- Adapter between a rotary spindle and a three-jaw air chuck. Datum: the common upright axis.
- Below: a spindle hub, 85 mm across, with a centring spigot 39.94 mm across and 4 mm high. It has six M6 threads at 32 mm radius, the first at 30 degrees.
- Above: the chuck, 166 mm across, with a centring recess 130 mm across and 5 mm deep. Three M10 screws come down at 74 mm radius, at 0, 120 and 240 degrees, and reach 13 mm below its face.
- Also below: a half-ring switch vane, held by two M5 countersunk screws at 53 mm radius, at 5 and 125 degrees. One end of the vane stands over the home switch, at 155 degrees.
- Load: 42 N m of torque, and 136 N sideways up to 300 mm above the plate.
- The workpiece must run true.
- 150 a year.

Running true is the main demand, so both joints centre on turned diameters and not on screws. A 40 mm recess, 5 mm deep, takes the hub's spigot. On top a spigot of 129.94 mm, 4 mm high, enters the chuck. Both stop short of the bottom, so the flat faces carry.

The plate is turned from C45, 166 mm across like the chuck. It is 13 mm thick at the rim, which gives the M10 screws thread over their whole reach.

The six M6 screws must vanish under the chuck. Their heads are sunk 11 mm into the 17 mm of metal at the centre, which leaves 6 mm beneath them. With about 8 kN each and a friction of 0.15, they hold some 230 N m against the 42 N m of drive.

The vane's M5 threads are blind, 9 mm deep from below, which is ample for a light vane. Blackening protects the steel without changing the fits.

The model, in CadQuery:

```python
"""Chuck back plate."""

import cadquery as cq

PITCH = {3: 0.5, 4: 0.7, 5: 0.8, 6: 1, 8: 1.25, 10: 1.5, 12: 1.75}
CORE = {3: 2.5, 4: 3.3, 5: 4.2, 6: 5, 8: 6.8, 10: 8.5, 12: 10.2}
CLEAR = {3: 3.4, 4: 4.5, 5: 5.5, 6: 6.6, 8: 9, 10: 11}
SINK = {3: 6.5, 4: 8, 5: 9.5, 6: 11, 8: 14}
LEAD_IN = 0.5
SPIGOT_PLAY = 0.06
SPIGOT_H = 4
HUB_SPIGOT = 40
HUB_SCREW_R = 32
INDEX_ANGLE = 155
VANE_R = 53
VANE_SCREW_ANGLE = 60
CHUCK_D = 166
BACK_PLATE_T = 13
BACK_PLATE_SINK = 11
CHUCK_RECESS = 130
CHUCK_SCREW_R = 74


def tapped(m, depth):
    """A blind thread, drilled three pitches deeper."""
    core, drilled = CORE[m], depth + 3 * PITCH[m]
    return (
        cq.Workplane("XZ")
        .polyline(
            [
                (0, 0),
                (m / 2, 0),
                (m / 2, depth),
                (core / 2, depth),
                (core / 2, drilled),
                (0, drilled + 0.3 * core),
            ]
        )
        .close()
        .revolve(360, (0, 0), (0, 1))
        .val()
    )


VANE_TURN = INDEX_ANGLE - 90  # one end of the vane stands over the home switch

top, spigot = BACK_PLATE_T + SPIGOT_H, CHUCK_RECESS - SPIGOT_PLAY
plate = (
    cq.Workplane("XY")
    .circle(CHUCK_D / 2)
    .extrude(BACK_PLATE_T)
    .edges("%CIRCLE")
    .chamfer(LEAD_IN)
    .faces(">Z")
    .workplane()
    .circle(spigot / 2)
    .extrude(SPIGOT_H)
    .faces(">Z")
    .edges()
    .chamfer(LEAD_IN)
    .faces("<Z")
    .workplane()
    .hole(HUB_SPIGOT, SPIGOT_H + 1)
    .faces("<Z")
    .edges(cq.selectors.RadiusNthSelector(0))
    .chamfer(LEAD_IN)
)
plate = (
    plate.copyWorkplane(cq.Workplane("XY", origin=(0, 0, top)))
    .polarArray(HUB_SCREW_R, 30, 360, 6)
    .cboreHole(CLEAR[6], SINK[6], BACK_PLATE_SINK)
)
plate = (
    plate.copyWorkplane(cq.Workplane("XY", origin=(0, 0, top)))
    .polarArray(CHUCK_SCREW_R, 0, 360, 3)
    .hole(10)
)
vane_hole = tapped(5, 9)
vane_holes = (
    cq.Workplane("XY")
    .polarArray(VANE_R, VANE_TURN - VANE_SCREW_ANGLE, 2 * VANE_SCREW_ANGLE, 2)
    .eachpoint(lambda loc: vane_hole.moved(loc), combine=False)
)

result = plate.cut(vane_holes)
```
